The drive unit of a pallet truck slides up and down on two fixed upright rods. One sleeve on each rod guides it. Heights in mm are from the underside of the drive plate.

- The plate is 20 thick, with a 28 mm bore on the rod's axis. Two M10 screws come up through it, 25 ahead of the axis and 25 behind.
- The rod is 20 mm. It runs in two lined bushes, 23 outside and 25 long, the upper one centred at 127.5.
- A spring, 33 inside and 45 outside, stands round the sleeve between heights 70 and 145, under a fixed block.
- After 4 mm of upward travel the block must land on the sleeve, with about 2 kN.
- Sideways, a frame plate stands 24 from the axis and a bearing 34 on the other side.
- In a hard stop the rod pushes the upper bush fore or aft with 4.6 kN.
- 600 a year.

A hard stop tries to tip the sleeve off its plate: 4.6 kN × 107.5 mm = 495 N m. A pressed-in tube would have only 20 mm of plate to hold it, so the sleeve has a foot. It is 70 mm long fore and aft, which puts each screw 60 mm from the opposite edge and loads it with about 8 kN.

Two milled flats narrow the foot to 44, so it clears the frame plate by 2. Its top, at height 70, seats the spring.

Above it the neck is 31 mm, the most that fits inside the spring with play. With the 23 mm bore its section modulus is 2,040 mm³, and 4.6 kN × 57.5 mm gives 130 MPa. C45 bears that, and a 1 mm root radius eases the corner. The top ends at 141, 4 mm under the block.

Foot, spigot and bore are turned in one chucking, so that they run true to each other.

The part in CadQuery (millimetres):

```python
"""Guide sleeve."""

import cadquery as cq

SIDES = (-1, 1)
BUSH_OD = 23
LEAD_IN = 0.5
DRIVE_PLATE_Z = 302
DRIVE_PLATE_T = 20
DRIVE_PLATE_TOP = DRIVE_PLATE_Z + DRIVE_PLATE_T
SPIGOT_PLAY = 0.04
SLEEVE_D, SLEEVE_NECK, SLEEVE_ROOT_R, SLEEVE_SCREW_Y = 28, 31, 1, 25
FOOT_D = 70
FOOT_FLATS = 44
FOOT_H = 50
WHEEL_RISE = 4
SPRING_FITTED = 75
GUIDE_TOP = DRIVE_PLATE_TOP + FOOT_H + SPRING_FITTED
PITCH = {3: 0.5, 4: 0.7, 5: 0.8, 6: 1, 8: 1.25, 10: 1.5, 12: 1.75, 16: 2, 24: 3}


def tapped(d, mouth, depth):
    """A blind thread, its core drilled three pitches deeper."""
    core, drilled = d - PITCH[d], depth + 3 * PITCH[d]
    return (
        cq.Workplane("XZ")
        .polyline([(0, 0), (d / 2, 0), (d / 2, depth), (core / 2, depth), (core / 2, drilled), (0, drilled + 0.3 * core)])
        .close()
        .revolve(360, (0, 0, 0), (0, 1, 0))
        .translate(mouth)
    )


top, shoulder, spigot = GUIDE_TOP - WHEEL_RISE - DRIVE_PLATE_Z, DRIVE_PLATE_T + FOOT_H, SLEEVE_D - SPIGOT_PLAY

# its screwed foot takes the 500 N m of a laden stop, and the laden frame stands on its top
sleeve = (
    cq.Workplane("XZ")
    .moveTo(0, 0)
    .lineTo(spigot / 2 - 0.5, 0)
    .lineTo(spigot / 2, 0.5)
    .lineTo(spigot / 2, DRIVE_PLATE_T)
    .lineTo(FOOT_D / 2, DRIVE_PLATE_T)
    .lineTo(FOOT_D / 2, shoulder)
    .lineTo(SLEEVE_NECK / 2 + SLEEVE_ROOT_R, shoulder)
    .tangentArcPoint((-SLEEVE_ROOT_R, SLEEVE_ROOT_R), relative=True)
    .lineTo(SLEEVE_NECK / 2, top - 1)
    .lineTo(SLEEVE_NECK / 2 - 1, top)
    .lineTo(0, top)
    .close()
    .revolve(360, (0, 0, 0), (0, 1, 0))
)
sleeve = sleeve.intersect(cq.Workplane("XY").box(FOOT_FLATS, 2 * FOOT_D, top, centered=(True, True, False)))

# Reamed bore with a lead-in at each mouth
sleeve = (
    sleeve.faces("<Z")
    .workplane(origin=(0, 0, 0))
    .hole(BUSH_OD)
    .faces("<Z or >Z")
    .edges(cq.selectors.RadiusNthSelector(0))
    .chamfer(LEAD_IN)
)

for s in SIDES:
    sleeve = sleeve.cut(tapped(10, (0, s * SLEEVE_SCREW_Y, DRIVE_PLATE_T), 19))

result = sleeve
```
